A 400 W servo motor turns a robot's forearm through a toothed belt. Design the pulley on its shaft.

- Datum: the motor's flange face. The shaft is 14 mm, with a shoulder at 5 mm and its end at 30 mm.
- Its key is 5 mm wide, stands 2 mm proud and runs from 8 to 27 mm, with round ends.
- An M4 screw in the shaft's end holds a loose disc, Ø61 x 2, which also guides the belt on that side.
- Belt: HTD 5M, 9 mm wide, 1.6 mm thick over the teeth, its middle 23.75 mm from the datum. The ratio needs 36 teeth.
- Torque 1.9 N m at the peak, reversing; 3,000 rpm.
- The motor must start and stop fast, so keep the inertia low.
- 1,000 a year.

Low inertia asks for aluminium, and the load allows it: 1.9 N m at 7 mm radius is 271 N, which on the key's 14 x 2 mm straight flank makes about 10 MPa. 6061-T6 from bar is ample, anodised against wear by the belt.

The 36 teeth give an outside diameter of 56.2 mm. They are 13.5 mm wide, so a 9 mm belt has 2.25 mm to wander on each side. A Ø26 hub, 10.5 mm long, reaches back to the shaft's shoulder.

Only the motor side has a flange of its own, Ø61 and 1.5 mm thick, which stands 0.8 mm above the belt's back. The other end stays open, so the grooves can be milled from there, and the loose disc closes it. The pulley ends at 30.5 mm, half a millimetre past the shaft, so the screw clamps pulley and not shaft. The keyway is broached right through.

CAD program (build123d, mm):

```python
"""J4 motor pulley."""

import math
from collections import namedtuple
from build123d import *

KEYS = {8: (3, 1.2, 1.4), 10: (3, 1.2, 1.4), 12: (4, 1.5, 1.8), 14: (5, 2, 2.3), 19: (6, 2.5, 2.8), 22: (6, 2.5, 2.8)}  # DIN 6885: width, above the shaft, keyway
UP = Vector(0, 0, 1)


def spot(place, *point):
    return (place * Pos(*point)).position


def polar(radius, angle):
    return radius * math.cos(math.radians(angle)), radius * math.sin(math.radians(angle))


def outline(circles, plane=Plane.XY, inset=0):
    """The face inside a band that runs anticlockwise round these circles."""
    circles = [(u, v, r - inset) for u, v, r in circles]
    normals = [math.atan2(b[1] - a[1], b[0] - a[0]) - math.acos((a[2] - b[2]) / math.dist(a[:2], b[:2])) for a, b in zip(circles, circles[1:] + circles[:1])]
    rim = lambda c, angle: plane.from_local_coords((c[0] + c[2] * math.cos(angle), c[1] + c[2] * math.sin(angle)))
    edges = []
    for k, circle in enumerate(circles):
        enter, leave = normals[k - 1], normals[k]
        if abs(circle[2]) > 1e-6:
            turn = (leave - enter) % math.tau if circle[2] > 0 else -((enter - leave) % math.tau)
            edges.append(Edge.make_three_point_arc(rim(circle, enter), rim(circle, enter + turn / 2), rim(circle, leave)))
        edges.append(Edge.make_line(rim(circle, leave), rim(circles[(k + 1) % len(circles)], leave)))
    return Face(Wire(edges))


def disc(d, plane=Plane.XY, at=(0, 0)):
    return Face(Wire.make_circle(d / 2, plane.shift_origin(plane.from_local_coords(at))))


def chamfered(profile):
    """The corners of a turned section: (diameter, z) is sharp, (diameter, z, c) has a chamfer."""
    out = []
    for k, (d, z, *c) in enumerate(profile):
        for other in (profile[k - 1], profile[(k + 1) % len(profile)]) if c else ():
            share = c[0] / math.hypot((other[0] - d) / 2, other[1] - z)
            out.append((d + (other[0] - d) * share, z + (other[1] - z) * share))
        out += [] if c else [(d, z)]
    return out


def half_section(profile):
    return Face(Wire.make_polygon([(d / 2, 0, z) for d, z in chamfered(profile)]))


def block(x0, x1, y0, y1, z0, z1):
    return Solid.make_box(x1 - x0, y1 - y0, z1 - z0, Plane((x0, y0, z0)))


def machine(*features):
    for feature in features:
        add(feature.solids(), mode=Mode.SUBTRACT)


def keyway(shaft, z0, z1):
    width, _, deep = KEYS[shaft]
    return block(0, shaft / 2 + deep, -width / 2, width / 2, z0, z1)


Motor = namedtuple("Motor", "square body cap cap_long pilot pilot_high circle screw ear shaft shaft_long collar end_screw")
MOTOR_60 = Motor(60, 122, 58, 28, 50, 3, 70, 4, 6, 14, 30, 5, 4)  # 400 W, 1.27 N m
BELT_PITCH = 5
GROOVE_DEEP, GROOVE_R, GROOVE_FLANK, GROOVE_TIP = 2.2, 1.6, 7, 0.48  # ISO 13050 H5M: depth, floor radius, flank angle, tip radius


def pulley_d(teeth):
    return teeth * BELT_PITCH / math.pi - 1.14


def groove_circles(teeth):
    """The groove on +x: the circles of one tip, of the floor and of the other tip."""
    rim = pulley_d(teeth) / 2 - 0.01
    floor = rim - GROOVE_DEEP + GROOVE_R
    beside = floor * math.sin(math.radians(GROOVE_FLANK)) - GROOVE_R - GROOVE_TIP
    u, v = polar(rim - GROOVE_TIP, GROOVE_FLANK - math.degrees(math.asin(beside / (rim - GROOVE_TIP))))
    return [(u, -v, GROOVE_TIP), (floor, 0, -GROOVE_R), (u, v, GROOVE_TIP)]


J4_TEETH = (36, 56)
J4_DRIVE_FACE = (17, 30.5)  # from the motor's flange
J4_DRIVE_SECTION = [(14, MOTOR_60.collar, 0.5), (26, MOTOR_60.collar, 0.5), (26, 15.5), (61, 15.5, 0.3), (61, J4_DRIVE_FACE[0]), (pulley_d(J4_TEETH[0]), J4_DRIVE_FACE[0]), (pulley_d(J4_TEETH[0]), J4_DRIVE_FACE[1], 0.3), (14, J4_DRIVE_FACE[1], 0.5)]


def pulley(section, teeth, face, shaft=0, *features):
    with BuildPart() as wheel:
        revolve(half_section(section), Axis.Z)
        rim = [(*tuple(spot(Rot(0, 0, 360 * k / teeth), u, v, 0))[:2], r) for k in range(teeth) for u, v, r in groove_circles(teeth)]
        plane = Plane.XY.offset(face[0])
        extrude(Face(disc(pulley_d(teeth) + 4, plane).outer_wire(), [outline(rim, plane).outer_wire()]), face[1] - face[0] + 1, dir=UP, mode=Mode.SUBTRACT)
        if shaft:
            add(keyway(shaft, 0, face[1] + 1), mode=Mode.SUBTRACT)
        machine(*features)
    return wheel.part


result = pulley(J4_DRIVE_SECTION, J4_TEETH[0], J4_DRIVE_FACE, MOTOR_60.shaft)
```
